A floor cleaner detects stair edges with an infrared LED and a phototransistor that look down through a clear window. This part sits between their board and the window and keeps the LED's light from reaching the receiver directly.

Heights are measured down from the board's lower face, and lengths from the pair's middle.

- LED and receiver: 3 mm types, 4 mm to each side of the middle.
- Window: its flange top is at 4.1. Inside is a round-ended cup, 15.0 x 5.5 mm at the mouth, tapering 0.6° a side, with its floor at 9.0.
- A slot 1.5 x 4.9 mm crosses the middle of that floor. The two panes beside it end at 10.5.
- Light must not cross inside the clear plastic either.
- The board rests on two screw bosses, which leave 18.4 mm between them; nothing may hold it off them.
- Only light handling loads; dusty air.
- 240,000 a year.

The part must be opaque and small, and carries nothing, so it is moulded in black ABS. Two cells run through it, one for each component. They are 6.4 x 5 mm near the board, and 5.4 x 3.2 mm below, where a 3 mm body still passes.

The lower body is 14.8 x 5.3 mm, which leaves 0.1 mm a side in the window's cup. A shoulder, 17 x 7.5 mm, rests on the window's flange and sets the height. The top stops 0.15 mm short of the board, so the board seats on its bosses.

A wall between the cells alone would let light travel sideways through the clear window. So a tongue, 1.2 x 4.6 mm, carries on through the window's slot and ends flush with the panes. The mould parts at the shoulder, where the gate also lies.

CAD program (CadQuery, mm):

```python
"""Cliff holder. Two black cells between the board and the window, so that only light from the floor reaches the receiver.
z points up from the floor that is cleaned; the board's lower face is at z = 24.5."""

import cadquery as cq

SIDES = (1, -1)  # the two cells, toward +x and -x
DRAFT = 0.6
CLIFF_WINDOW = (17, 7.5)
SCOOP_Z = 17.2
CLIFF_BOARD_Z = 24.5
WINDOW_Z, WINDOW_WALL = (SCOOP_Z - 2.8, SCOOP_Z + 2, SCOOP_Z + 3.2), 1  # a cliff window's face, seat and top


def centred(w, h, r):
    return cq.Sketch().rect(w, h).vertices().fillet(r)


def window_oval(inset=0):
    length, width = CLIFF_WINDOW
    return centred(length - 2 * inset, width - 2 * inset, width / 2 - inset - 0.05)


def level(z):
    return cq.Workplane("XY", origin=(0, 0, z))


face, _, top = WINDOW_Z
board_end = CLIFF_BOARD_Z - 0.15

body = (
    level(top)
    .placeSketch(window_oval())
    .extrude(board_end - top, taper=DRAFT)
    .union(
        level(top)
        .placeSketch(window_oval(WINDOW_WALL + 0.1))
        .extrude(face + 1.2 - top, taper=DRAFT)
    )
    .union(level(face + 1.2).rect(1.2, 4.6).extrude(-1.6))
)

upper_cells = (
    level(board_end)
    .pushPoints([(s * 4.0, 0) for s in SIDES])
    .placeSketch(centred(6.4, 5, 2.3))
    .extrude(top + 1 - board_end)
)
lower_cells = (
    level(top + 1)
    .pushPoints([(s * 3.6, 0) for s in SIDES])
    .placeSketch(centred(5.4, 3.2, 1.5))
    .extrude(face + 1.2 - (top + 1), taper=DRAFT)
)

result = body.cut(upper_cells).cut(lower_cells)
```
